- Guards and separates the five contacts of a 250 A, 690 V tap-off unit that plugs onto live trunking. 2,000 a year, one per unit.
- Datum: earth contact's axis, on the housing floor's upper face; x along the trunking, y across.
- Contacts: (0, 0), (42, 34), (99, 68), (156, 102), (213, 136). Each is 25 mm along x, 26 across, and reaches 83 down, earth 93.
- Trunking: openings 38 x 40; bars run along x, 6.35 thick, upper edges 43.5 down.
- Floor opening: x -20 to 235, y -21.5 to 157.5. M6 studs: x -10, 71, 185; y -29.5, 165.5.
- Three phase links, 25 x 5, undersides 20 up, leave toward -y. An M6 screw holds each, 26 before its contact, against 48 N of plugging force.
- Flat lid, 35 up: 3.5 mm tapping screws at x 70.5, 241.5; y 23.5, 128.5.
- 8 kV impulse; about 60 °C.

Five contacts need separate guards and three links need firm seats, all insulated. One moulding in flame-retardant PA6-GF30 does both.

- **Sleeves:** each is 35 x 37 mm at its root, which leaves 1.5 mm a side in the trunking's opening. Walls are 2.5 mm. The sleeves go 88 mm deep, earth's 98, so their ends lie 5 mm below the fingers.
- **Slots:** 12 mm wide at the mouth, 13 for earth, they narrow to about 7 mm at the seated bar's upper edge. The mouth catches the bar. The flanks lean 3°, so the mould can shut on them without slides.
- **Phase cells:** ribs 2.2 mm thick stand midway between the phases and rise to the lid.
- **Links:** each lies on a boss, 20 mm up, with a moulded-in M6 insert, and in a 28 mm notch in the cell's end wall.
- **Plate:** 3 mm thick, it overlaps the floor opening by 6 to 17 mm. Slots 6.2 mm wide on the near studs place it across the trunking.

The model, in build123d:

```python
"""Plug insulator. z = 0 on the housing's floor, and the earth contact's axis is at x = -120, y = 76.5; a slotted sleeve guards each pair of fingers"""

from math import radians, tan
from build123d import *

WALL, RIB_T = 2.5, 2.2
DRAFT, DEEP_DRAFT, SHUT_OFF = 0.5, 1, 3
INSIDE_R, ROOT_R = 1, 0.6  # of pockets' floors, and of ribs and bosses
WIDE_HOLE = 7.5  # for M6 across bends and in mouldings
LOCATING_SLOT = (8, 6.2)  # for M6, where it places a piece across the slot
PILOT_HOLE, PILOT_BOSS = 3, 7.6  # for tapping screws 3.5
INSERT_D, INSERT_L = 7, 10  # brass inserts M6, moulded in
FRONT = 2
CHEEK_RIB = 22
TRUNKING_W = 240
TRUNKING_Y = FRONT + CHEEK_RIB + 0.5 + TRUNKING_W / 2
SWITCH_X = 36
POLE = 57
POLES = (-POLE, 0, POLE)
BAR_W = 25
SURROUND_PILOT = 12
PHASES_X = [SWITCH_X + x for x in POLES]
NEUTRAL_X, EARTH_X = SWITCH_X - 2 * POLE, -120
BUS_PITCH = 34
EARTH_LEAD = 10  # earth makes first and parts last
PLUGS = [(x, TRUNKING_Y + (k - 2) * BUS_PITCH, EARTH_LEAD * (k == 0)) for k, x in enumerate([EARTH_X, NEUTRAL_X, *PHASES_X])]
PLUG_OPENING = ((-140, 115), (55, 234))
INSULATOR_X, INSULATOR_Y, INSULATOR_T = (-146, 128), (38, 251), 3
INSULATOR_STUDS = [(x, y) for x in (-130, -49, 65) for y in (47, 242)]
SLEEVE, SLEEVE_DEPTH, SLEEVE_SLOT = (30, 32), 88, (12, 46)
PHASE_BARRIERS_X = [SWITCH_X + k * POLE / 2 for k in (-3, -1, 1, 3)]
PHASE_BARRIER_Y, PHASE_BARRIER_H = (59, 231.5), 35
LID_SCREWS = [(x, y) for x in PHASE_BARRIERS_X[::3] for y in (100, 205)]
INSULATOR_RIBS_Y, INSULATOR_RIB_H = (145, 185, 225), 10
LINK_REST_Y = 72
LINK_BOSS_H, LINK_BOSS_BACK = 20, 26
LINK_BOSSES = [(x, y - LINK_BOSS_BACK) for x, y, _ in PLUGS[2:]]
ADD = Mode.ADD
CUT = Mode.SUBTRACT
WAY = {"X": (1, 0, 0), "Y": (0, 1, 0), "Z": (0, 0, 1)}
UP = (Align.CENTER, Align.CENTER, Align.MIN)


def about(size, middle=0):
    return middle - size / 2, middle + size / 2


def grown(span, by):
    return span[0] - by, span[1] + by


def corners(u, v):
    return [(u[0], v[0]), (u[1], v[0]), (u[1], v[1]), (u[0], v[1])]


def square_to(axis, at):
    return {"X": Plane.YZ.offset(at), "Y": Plane.XZ.offset(-at), "Z": Plane.XY.offset(at)}[axis]


def holes(axis, points, d, span):
    with BuildSketch(square_to(axis, min(span))) as circles:
        with Locations(*points):
            Circle(d / 2)
    extrude(circles.sketch, abs(span[1] - span[0]), dir=WAY[axis], mode=CUT)


def locating_slots(points, rotation, z):
    with BuildSketch(Plane.XY.offset(z[0])) as slots:
        with Locations(*points):
            SlotOverall(*LOCATING_SLOT, rotation=rotation)
    extrude(slots.sketch, z[1] - z[0], mode=CUT)


def lean(height, draft=DRAFT):
    return height * tan(radians(draft))


def drafted(sketch, z, draft, mode, edge=0):
    """Extrudes from z[0] up or down to z[1], narrowing on the way, and rounds the far end's edges."""
    block = extrude(sketch, abs(z[1] - z[0]), taper=draft, mode=Mode.PRIVATE)
    if edge:
        block = block.fillet(edge, block.faces().sort_by(Axis.Z)[-1].edges())
    add(block if z[1] > z[0] else block.mirror(Plane.XY.offset(z[0])), mode=mode)


def pad(x, y, z, draft=DRAFT, radius=0, mode=ADD, edge=0):
    """A moulded block or pocket."""
    with BuildSketch(Plane.XY.offset(z[0])) as foot:
        Polygon(*corners(sorted(x), sorted(y)), align=None)
        if radius:
            fillet(foot.vertices(), radius)
    drafted(foot.sketch, z, draft, mode, edge)


def bosses(points, d, z, draft=DRAFT, mode=ADD):
    """Moulded bosses or cored holes, d across at z[0]."""
    height = abs(z[1] - z[0])
    with Locations(*[(*point, z[0]) for point in points]):
        Cone(d / 2, d / 2 - lean(height, draft), height, rotation=(180 * (z[1] < z[0]), 0, 0), align=UP, mode=mode)


def round_roots(builder, z):
    """Fillets the ribs and bosses that stand free on the floor at z."""
    floors = builder.faces().filter_by(Plane.XY).filter_by_position(Axis.Z, *about(0.02, z))
    fillet([edge for floor in floors for root in floor.inner_wires() for edge in root.edges()], ROOT_R)


def sleeve_rooms(mode):
    for x, y, lead in PLUGS:
        pad(about(SLEEVE[0], x), about(SLEEVE[1], y), (INSULATOR_T, WALL - SLEEVE_DEPTH - lead), DEEP_DRAFT, 3, mode, INSIDE_R)


def sleeve_slots():
    """Each takes a bar of the trunking."""
    for x, y, lead in PLUGS:
        pad(about(SLEEVE[0] + 14, x), about(SLEEVE_SLOT[0] + 0.1 * lead, y), (-SLEEVE_DEPTH - lead, SLEEVE_SLOT[1] - SLEEVE_DEPTH), SHUT_OFF, mode=CUT)


def boss_cores(mode):
    bosses(LINK_BOSSES, INSERT_D + 2, (0, LINK_BOSS_H - INSERT_L - INSULATOR_T), 1, mode)
    bosses(LID_SCREWS, PILOT_HOLE + 1, (0, PHASE_BARRIER_H - SURROUND_PILOT - WALL), mode=mode)


walls, outer = (INSULATOR_T, PHASE_BARRIER_H), PHASE_BARRIERS_X[::3]
with BuildPart() as insulator:
    pad(INSULATOR_X, INSULATOR_Y, (0, INSULATOR_T), DEEP_DRAFT, 5)

    # A cell for each phase, with a boss for its link and a notch in which that rests; bosses for the lid; stiffening ribs
    for x in PHASE_BARRIERS_X:
        pad(about(RIB_T, x), grown(PHASE_BARRIER_Y, RIB_T / 2), walls)
    for y in (LINK_REST_Y, PHASE_BARRIER_Y[1]):
        pad(outer, about(RIB_T, y), walls)
    for y in INSULATOR_RIBS_Y:
        pad((PLUG_OPENING[0][0], outer[0]), about(RIB_T, y), (INSULATOR_T, INSULATOR_RIB_H))
    bosses(LINK_BOSSES, 2 * INSERT_D, (INSULATOR_T, LINK_BOSS_H))
    bosses(LID_SCREWS, PILOT_BOSS + 2 * lean(PHASE_BARRIER_H), walls)
    round_roots(insulator, INSULATOR_T)
    for x in PHASES_X:
        pad(about(BAR_W + 3, x), about(2 * RIB_T, LINK_REST_Y), (PHASE_BARRIER_H, LINK_BOSS_H), mode=CUT)
    bosses(LID_SCREWS, PILOT_HOLE, (PHASE_BARRIER_H, PHASE_BARRIER_H - SURROUND_PILOT), mode=CUT)

    # Sleeves
    for x, y, lead in PLUGS:
        pad(about(SLEEVE[0] + 2 * WALL, x), about(SLEEVE[1] + 2 * WALL, y), (0, -SLEEVE_DEPTH - lead), DEEP_DRAFT, 3 + WALL, edge=WALL)
    round_roots(insulator, 0)
    sleeve_rooms(CUT)
    sleeve_slots()

    holes("Z", LINK_BOSSES, INSERT_D, (LINK_BOSS_H - INSERT_L, LINK_BOSS_H))
    boss_cores(CUT)
    locating_slots(INSULATOR_STUDS[::2], 0, (0, INSULATOR_T))
    holes("Z", INSULATOR_STUDS[1::2], WIDE_HOLE, (0, INSULATOR_T))

result = insulator.part
```
